When a robot parks on its dock, a sprung pin presses up against each of two poles under its base and charges it with 5 A at 29.2 V. Design one pole. It hangs from an insulating block 6 mm thick, through a 5.5 mm hole, and the other pole's centre is 32 mm away. Above the block, an M5 coupling nut 20 mm long clamps it, and the top 8 mm of that nut belong to the cable's screw. The dock's pin may land up to 8 mm from the centre. Floors can be wet with dilute disinfectant. 400 a year are needed.

The pole has to conduct, resist corrosion and offer the pin a broad target. I turn it in one piece from free-cutting C360 brass and plate it with nickel, so no joint lies between disc and stud.

The disc is 22 mm across. A pin that lands 8 mm off centre still has 3 mm of metal beyond its axis, and 10 mm of gap remains between the two poles. At 2.5 mm thick the disc stays flat when the nut pulls it against the block, and it costs little ground clearance.

The M5 stud is 14 mm long. Six millimetres pass through the block and 8 mm engage the nut, which leaves at least 4 mm between the stud's end and the cable's screw. At 5 A, its core of about 12.7 mm² carries less than 0.4 A/mm², so it hardly warms. A small chamfer starts the nut.

The model, in CadQuery:

```python
"""Charging contact."""

import cadquery as cq

LEAD = 0.5  # lead-in chamfer
CONTACT_D = 22
CONTACT_T = 2.5
CONTACT_STUD = 14

contact = (
    cq.Workplane("XY")
    .circle(CONTACT_D / 2)
    .extrude(-CONTACT_T)
    .union(cq.Workplane("XY").circle(2.5).extrude(CONTACT_STUD))  # M5 stud
    .faces(">Z")
    .edges()
    .chamfer(LEAD)
)

result = contact
```
